- Closes an instrument's base from below, and comes off for every repair. 100 a year.
- Datum: middle of the underside; x right, y back, z up, in mm.
- It goes up between side walls whose inner faces are at x ±274, a rear wall at y 104 and a front panel at y −104. The panel's side flanges fill both front corners back to y −84.
- M3 screws enter at z 8: through the sides at y ±60, through the rear at x 0 and ±200.
- Pillars stand on it at (±238, ±77), and M6 feet screw into them from below. The posts' weight passes straight from pillar to foot; a hard push on the instrument's top adds about 50 N at each pillar, in the plane of this piece.
- Two pumps above, about x ±70, give off 16 W together. Spills run down the outer walls, so air may enter only from below.
- An M4 earth stud at (−165, 60).
- The whole instrument has a tight weight limit.

Pillars and feet carry the weight past this sheet, and the 50 N from a push lies in its plane, where thin sheet is stiff. That lets me use 1 mm aluminium 5052: about 0.37 kg, where steel would weigh about 1.1 kg. It is laser-cut, folded and powder-coated outside.

The pan is 547.2 × 207.2 mm, 0.4 mm a side smaller than its opening. Four 15 mm flanges stiffen it, and those at the sides and rear hold seven clinch nuts in 4.2 mm holes. Since the pan goes in and out at each repair, every flange ends in a 5 mm lip leaning in by 20 degrees, which finds the gap between the walls. The side flanges stop at y ±79.6, clear of the panel's flanges in the front corners.

Two groups of ten slots, 3 × 50 mm, let air in from below, where no spill runs. The feet pass through 6.6 mm holes.

CAD program (FreeCAD, mm):

```python
"""Bottom. A shallow pan inside the walls, whose side flanges leave room for the front panel's"""

from math import cos, radians, sin

import FreeCAD as App
import Part
from FreeCAD import Vector

X, Y, Z = Vector(1, 0, 0), Vector(0, 1, 0), Vector(0, 0, 1)
SIDES = (-1, 1)
CLEAR = {3: 3.4, 4: 4.5, 5: 5.5, 6: 6.6}
CLINCH = {3: (4.2, 6.3, 1.5), 4: (5.4, 7.9, 2)}  # hole, body, high
BASE_W = 550
BASE_D = 210
SHEET = 1
BEND = 2 * SHEET
CASE_PLAY = 0.4  # a side, between nested sheets: 0.07 for the powder and 0.3 for the bends' scatter
NEST_W, NEST_D = BASE_W - 2 * (SHEET + CASE_PLAY), BASE_D - 2 * (SHEET + CASE_PLAY)
LEAD_L, LEAD_ANGLE, LEAD_ROOM = 5, 20, 22  # lips that guide a flange between the walls, and the room for them at the bottom's corners
FLANGE = 15
FLANGE_SCREW = 8
SIDE_SCREW_Y = 60
REAR_SCREW_PITCH = 200
VENT_W, VENT_L, VENT_PITCH, VENTS, VENT_X = 3, 50, 9, 10, 140  # slots in the bottom, where no spill runs in
POST_X = 238
POST_Y = 77
POST_SCREW = 6
DIAL_X = 165
PUMP_Y = -10
EARTH_D = 4

# each seat is a point and the direction out of the sheet
FEET = [(Vector(sx * POST_X, sy * POST_Y, 0), Z * -1) for sx in SIDES for sy in SIDES]
BOTTOM_SCREWS = [(Vector(s * BASE_W / 2, k * SIDE_SCREW_Y, FLANGE_SCREW), X * s) for s in SIDES for k in SIDES]
BOTTOM_SCREWS += [(Vector(k * REAR_SCREW_PITCH, BASE_D / 2, FLANGE_SCREW), Y) for k in (-1, 0, 1)]
BOTTOM_EARTH = (Vector(-DIAL_X, SIDE_SCREW_Y, 0), Z)


def bend_section(angle, length, t=SHEET):
    """A bend that starts at the origin, along x, and turns up toward y, and the flat that follows it."""
    def on_bend(radius, a):
        return Vector(radius * sin(a), 2 * t - radius * cos(a), 0)

    a = radians(angle)
    flat = Vector(cos(a), sin(a), 0) * length
    outer, inner = on_bend(2 * t, a), on_bend(t, a)
    return Part.Face(Part.Wire([
        Part.Arc(on_bend(2 * t, 0), on_bend(2 * t, a / 2), outer).toShape(),
        Part.LineSegment(outer, outer + flat).toShape(),
        Part.LineSegment(outer + flat, inner + flat).toShape(),
        Part.LineSegment(inner + flat, inner).toShape(),
        Part.Arc(inner, on_bend(t, a / 2), on_bend(t, 0)).toShape(),
        Part.LineSegment(on_bend(t, 0), on_bend(2 * t, 0)).toShape(),
    ]))


def extrude_both(section, at, x_dir, y_dir, half):
    """The section set at a point, and extruded half each way along the edge of the sheet."""
    normal = x_dir.cross(y_dir)
    place = App.Placement(at - normal * half, App.Rotation(x_dir, y_dir, normal, "ZXY"))
    return section.transformed(place.toMatrix()).extrude(normal * (2 * half))


def flange(at, out, height, half):
    """A flange at the edge of a sheet; its leg ends height above the sheet's underside."""
    return extrude_both(bend_section(90, height - BEND), at, out, Z, half)


def lead_in(at, out, half):
    """The lip that leans inward from the end of a flange."""
    return extrude_both(bend_section(LEAD_ANGLE, LEAD_L), at + out * BEND + Z * FLANGE, Z, out * -1, half)


def vent(x, y):
    """A slot through the sheet, long in y."""
    r = VENT_W / 2
    h = VENT_L / 2 - r
    wire = Part.Wire([
        Part.LineSegment(Vector(r, -h, 0), Vector(r, h, 0)).toShape(),
        Part.Arc(Vector(r, h, 0), Vector(0, h + r, 0), Vector(-r, h, 0)).toShape(),
        Part.LineSegment(Vector(-r, h, 0), Vector(-r, -h, 0)).toShape(),
        Part.Arc(Vector(-r, -h, 0), Vector(0, -h - r, 0), Vector(r, -h, 0)).toShape(),
    ])
    return Part.Face(wire).extrude(Z * SHEET).translated(Vector(x, y, 0))


half_w, half_d = NEST_W / 2 - BEND, NEST_D / 2 - BEND
bottom = Part.makeBox(2 * half_w, 2 * half_d, SHEET, Vector(-half_w, -half_d, 0))
edges = []
for s in SIDES:
    for root, way, half in ((Vector(0, s * half_d, 0), Y * s, half_w), (Vector(s * half_w, 0, 0), X * s, half_d - LEAD_ROOM)):
        edges.append(flange(root, way, FLANGE, half))
        edges.append(lead_in(root, way, half))
bottom = bottom.multiFuse(edges).removeSplitter()

cuts = []
for seats, d in ((BOTTOM_SCREWS, CLINCH[3][0]), (FEET, CLEAR[POST_SCREW]), ([BOTTOM_EARTH], EARTH_D)):
    for at, out in seats:
        cuts.append(Part.makeCylinder(d / 2, 3 * BEND, at - out * (1.5 * BEND), out))
for s in SIDES:
    for i in range(VENTS):
        cuts.append(vent(s * VENT_X + (i - (VENTS - 1) / 2) * VENT_PITCH, PUMP_Y))
bottom = bottom.cut(cuts)

result = bottom
Part.show(result)
```
